- The right edge of a solar panel that slides 820 out of a rover's deck. The opposite edge is its mirror image.
- Datum: the panel's centre line, its middle height, and the deck's middle with the panel stowed; u runs outward.
- The panel is a sandwich 8 thick, bonded in.
- A guide's face stands 229.3 from the centre line. A toothed acetal runner slides in it, and hangs on the rail by a T tongue: neck 3.8 high and 1.3 long, head 6.8 high, 2.9 deep in all. An M4 screw pins it through a hole of 4.1 at u = -452, at middle height; from there it must be free to grow lengthwise.
- A cross bar meets the rail at u = -396.5, 0.75 above the middle, with an M3 thread.
- An end cap meets it at u = 457, held by one M3 screw 222 from the centre line.
- Room: another panel of the same height slides 14 above or below it.
- Load: 10 N m in upward or downward bending, 97 from the inner end.
- Sun and rain; 100 a year.

The rail needs a channel on one side for the sandwich and a T slot on the other for the runner, both along 917 mm. An extrusion gives both at once. The section is the same above and below its middle, so the same die also yields the opposite edge, turned end for end.

It is 13 mm high, which leaves 1 mm to the next panel. Its 9 mm body has two lips, 5 mm deep and 2.2 mm thick, that hold the 8 mm sandwich. The channel between them is 8.6 mm high, which gives the glue 0.3 mm on each face; a channel just as high as the sandwich would leave it no room. With a second moment of about 2,240 mm⁴, 10 N m gives 29 MPa, which is little for 6061-T6.

Between channel and slot 6 mm of solid metal remains. The cap's M3 thread runs into its middle, with 1.5 mm of wall on each side. One M4 thread near the inner end pins the runner there and leaves the rest free to grow.

The cross bar's screw comes from outside. Its head sinks 6.5 mm into a counterbore, clear of the runner. Sawing, drilling, tapping and paint complete the rail. Slot, the outer face beside it, channel and threads are masked from the paint: 0.06 to 0.08 mm on each face would take most of the 0.2 mm of play that the runner's tongue has in height, and all of the 0.1 mm that its neck has over the slot's 1.2 mm lips; and the glue must hold on metal.

The part in build123d (millimetres):

```python
"""Right end rail."""

from collections import namedtuple
from build123d import *

Bore = namedtuple("Bore", "at along d depth tap sink ream flat", defaults=(0, 0, False, False))  # tap: length of thread; sink: countersink across
X = Vector(1, 0, 0)
PITCH = {2: 0.4, 3: 0.5, 4: 0.7, 5: 0.8, 6: 1, 12: 1.75}
CLEAR = {2: 2.4, 3: 3.4, 4: 4.5, 5: 5.5, 6: 6.6}  # clearance holes
LONGERON_HALF = 457
BAR = (12, 6.5)
BAR_REBATE = 5
END_RAIL_V, END_RAIL_H, END_RAIL_U, END_LIP_V, END_BAR_U = (219, 228), 13, (-460, LONGERON_HALF), 214, -400
END_LIP_T, END_GLUE = 2.2, 0.3  # the glue lies on both faces of the sandwich
T_SLOT = ((1.2, 4), (1.8, 7))
RUNNER_SCREW_U = -452


def outline(points):
    """A polygon; a third number rounds that corner."""
    with BuildSketch(mode=Mode.PRIVATE) as sketch:
        turn = sum(a[0] * b[1] - b[0] * a[1] for a, b in zip(points, [*points[1:], points[0]]))
        Polygon(*[p[:2] for p in (points if turn > 0 else points[::-1])], align=None)
        for r in sorted({p[2] for p in points if len(p) > 2 and p[2]}):
            fillet([sketch.vertices().sort_by_distance((*p[:2], 0))[0] for p in points if p[2:] == (r,)], r)
    return sketch.sketch


def rect(x0, x1, y0, y1, r=0):
    return outline([(x0, y0, r), (x1, y0, r), (x1, y1, r), (x0, y1, r)])


def drill(bores):
    """Drills each hole; a tapped one is drawn at its major diameter."""
    tools = []
    for b in bores:
        mouth = Plane(b.at, z_dir=b.along)
        tools.append(Solid.make_cylinder(b.d / 2, b.tap or b.depth, mouth))
        if b.tap:
            tools.append(Solid.make_cylinder(tap_drill(b.d) / 2, b.depth, mouth))
        if b.sink:
            tools.append(Solid.make_cone(b.sink / 2, b.d / 2, (b.sink - b.d) / 2, mouth))
    add(tools, mode=Mode.SUBTRACT)


def tap_drill(d):
    return d - PITCH[d]


def along_x(section, xs, mode=Mode.ADD):
    """Extrudes a (y, z) section between two values of x."""
    extrude(Plane.YZ.offset(xs[0]) * section, xs[1] - xs[0], dir=X, mode=mode)


BAR_PORT = ((BAR[0] - BAR_REBATE) / 2, -BAR[1] / 2)
END_TOP = END_RAIL_H / 2 - END_LIP_T - END_GLUE  # top of an end panel's laminate and root bar
END_PORT_V, END_BAR_SINK = END_RAIL_V[0] + 3, 6.5


def end_rail_section():
    (inner, outer), half, ((neck, neck_h), (head, head_h)) = END_RAIL_V, END_RAIL_H / 2, T_SLOT
    with BuildSketch() as section:
        add(rect(END_LIP_V, outer, -half, half))
        add(rect(END_LIP_V, inner, END_LIP_T - half, half - END_LIP_T), mode=Mode.SUBTRACT)
        add(rect(outer - neck, outer, -neck_h / 2, neck_h / 2), mode=Mode.SUBTRACT)
        add(rect(outer - neck - head, outer - neck, -head_h / 2, head_h / 2), mode=Mode.SUBTRACT)
    return section.sketch


def end_rail_holes(hand):
    bar = (END_BAR_U + BAR_PORT[0], hand * END_RAIL_V[1], END_TOP + BAR_PORT[1])
    return [
        Bore(bar, (0, -hand, 0), CLEAR[3], 11),
        Bore(bar, (0, -hand, 0), 6, END_BAR_SINK, flat=True),
        Bore((RUNNER_SCREW_U, hand * END_RAIL_V[0], 0), (0, hand, 0), 4, 11, 9),
        Bore((END_RAIL_U[1], hand * END_PORT_V, 0), (-1, 0, 0), 3, 12, 10),
    ]


hand = -1

with BuildPart() as rail:
    along_x(end_rail_section(), END_RAIL_U)
    if hand < 0:
        mirror(rail.part, Plane.XZ, mode=Mode.REPLACE)
    drill(end_rail_holes(hand))

result = rail.part
```
